Hold a small 3D sensor, looking straight down, in front of a sheet-steel column high on a forklift's mast. One per truck, 150 a year.

From the sensor's axis and its top face:
- Sensor: 60 x 60 mm, 70 mm deep, 250 g, two M4 threads in its top at ±20 mm across the truck; its lead leaves upward from the middle.
- Column: flat front face 90 mm behind the axis, 132 mm wide, 4 mm steel that can be tapped M4.
- Another scanner hangs in front, tilted. Its nearest low corner is 43 mm ahead of the axis and 6 mm over the top face. From there it leans back to 21 mm ahead, 62 mm up; its rounded front end dips to 26 mm under the top face, 97 mm ahead.
- A cable entry on the column begins 60 mm up.
- The mast shakes when the truck crosses floor joints. Keep the first natural frequency over 100 Hz.
- Sensor and bracket come off together, with a driver from the front.

Shaking decides the thickness. As a cantilever 86 mm long and 108 mm wide, on a flange that gives down to its screws, 4 mm sheet has a stiffness of about 350 N/mm. The sensor's centre of mass hangs about 35 mm below the plate, so the sensor rocks as the plate bends. That counts as another 0.11 kg, and the sheet as 0.18 kg, on top of the sensor's 0.25 kg. With 0.54 kg on 350 N/mm the bracket reaches some 128 Hz, 28 Hz over the limit. Sheet of 3 mm, with 0.5 kg on about 150 N/mm, would reach only some 87 Hz and miss the limit by 13 Hz. Sheet of 1.5 mm would fall to about 33 Hz.

The column's own give is not in these sums, so the bracket still needs a test.

One fold makes the part: a level plate over the sensor and a flange turned down against the column. It is laser cut from S235, folded with a 4 mm inside radius and powder coated.

The sensor hangs from two 4.5 mm holes, with an 18 mm hole between them for its lead. The plate ends 22 mm ahead of the axis, short of the low corner of the scanner in front.

The flange's screws, M4 x 10 to fill the column's 4 mm of thread, sit 42 mm to each side. The sensor is only 30 mm wide to each side, so a driver passes straight beside it. The scanner's front end comes within 5 mm of the driver's line, so the blade must be slim and at least 210 mm long. That spacing and 12 mm of edge give the 108 mm width, which fits the column.

The model, in CadQuery:

```python
"""Sensor bracket."""

import cadquery as cq

COLUMN_X = 682
DOWN_SENSOR, DOWN_SCREWS, DOWN_BRACKET_SCREWS = (592, 2595), [(0, -20), (0, 20)], [(-42, 2578), (42, 2578)]
CLEAR = {3: 3.4, 4: 4.5, 5: 5.5, 6: 6.6, 8: 9, 10: 11, 12: 13.5, 16: 17.5}


def shifted(points, dx, dy=0):
    return [(x + dx, y + dy) for x, y in points]


t, reach = 4, COLUMN_X - DOWN_SENSOR[0]  # 3 mm sheet would shake at 87 Hz

# folded sheet with inside radius t
part = (
    cq.Workplane("XZ")
    .moveTo(-22, 0)
    .lineTo(reach - 2 * t, 0)
    .tangentArcPoint((reach - t, -t), relative=False)
    .lineTo(reach - t, -28)
    .lineTo(reach, -28)
    .lineTo(reach, -t)
    .tangentArcPoint((reach - 2 * t, t), relative=False)
    .lineTo(-22, t)
    .close()
    .extrude(54, both=True)
)

sensor_screws = cq.Workplane("XY").pushPoints(DOWN_SCREWS).circle(CLEAR[4] / 2).extrude(t)
sensor_bore = cq.Workplane("XY").circle(18 / 2).extrude(t)
bracket_screws = (
    cq.Workplane("YZ", origin=(reach, 0, 0))
    .pushPoints(shifted(DOWN_BRACKET_SCREWS, 0, -DOWN_SENSOR[1]))
    .circle(CLEAR[4] / 2)
    .extrude(-t)
)

result = part.cut(sensor_screws).cut(sensor_bore).cut(bracket_screws)
```
